Thin tubes, 12 mm outside and 1 mm thick, carry the spray nozzles of a farm drone, and each tube has a 9.9 mm spigot bonded 20 mm deep into either end. When a nozzle is knocked, the spigot levers on the tube's mouth, and this part must back the mouth up from outside. It sits flush with the tube's end, against a 22 mm flange that it should not overhang; two go on each tube, 800 a year, and they get wet with spray.

A spigot that tilts pushes outward at the very edge of the tube, where 1 mm of wall has nothing beyond it to help. A plain ring there holds the mouth round.

It is turned from 6061-T6 bar. The bore is 12.1 mm, which leaves 0.1 mm for adhesive. At 15 mm outside, the ring is 1.45 mm thick, more than doubles the wall at the mouth, and stays well inside the 22 mm flange.

Its length of 11 mm covers the outer half of the spigot, where the prying acts. The far end tapers over its last millimetre to 13.8 mm, so that the step on the tube is smaller. Both ends of a tube take the same ring, turned end for end.

CAD program (CadQuery, mm):

```python
"""Ferrule."""

import cadquery as cq

BOND = 0.1  # play of a bonded tube, on the diameter
ROD_D = 12
FERRULE_D = 15
FERRULE_L = 11

FERRULE = [
    ((ROD_D + BOND) / 2, 0),
    (FERRULE_D / 2, 0),
    (FERRULE_D / 2, FERRULE_L - 1),
    (FERRULE_D / 2 - 0.6, FERRULE_L),
    ((ROD_D + BOND) / 2, FERRULE_L),
]

result = cq.Workplane("XZ").polyline(FERRULE).close().revolve(360, (0, 0, 0), (0, 1, 0))
```
